The gas manifold of a diamond-growing machine is a 316L bar with one long bore, drilled in from an end. This part closes that end for good.

- Datum: the bar's end face, 25.4 × 20 mm, with the bore in its middle.
- Bore: 8 mm.
- First gas port: its near edge lies 13.7 mm inside the end face and must stay open.
- Pressure: the manifold can be pumped down to vacuum, with one atmosphere outside.
- Gases: hydrogen, methane, oxygen and nitrogen. Air must not leak in, and nothing may need service.
- Twenty are needed a year.

The end is never opened again, so a welded plug is safer than a thread with a seal that ages. It is 316L, the same as the bar, and is turned and parted from round bar in one go.

A spigot of 7.9 mm enters the 8 mm bore and centres the plug by hand. It is 4 mm long, which leaves 9.7 mm to the first port.

The head is 12 mm across and 3 mm thick. It stops on the bar's end face, so the plug cannot slip in while it is welded, and its rim gives the weld a corner to run round. On the 20 mm side of the bar, 4 mm of flat face remain beside the head for the bead.

The load is small. The weld seals at the head's rim, so the air bears on the full 12 mm: 113 mm² × 0.101 MPa = 11.4 N, and it presses the head onto its seat.

CAD program (FreeCAD, mm):

```python
"""Manifold plug."""

import FreeCAD as App
import Part
from FreeCAD import Vector

SLIP = 0.1  # play of what is welded or brazed into a hole
GAS_MANIFOLD_BORE = 8

plug = Part.makeCylinder((GAS_MANIFOLD_BORE - SLIP) / 2, 4, Vector(0, 0, -4))
plug = plug.fuse(Part.makeCylinder(12 / 2, 3)).removeSplitter()

result = plug
Part.show(result)
```
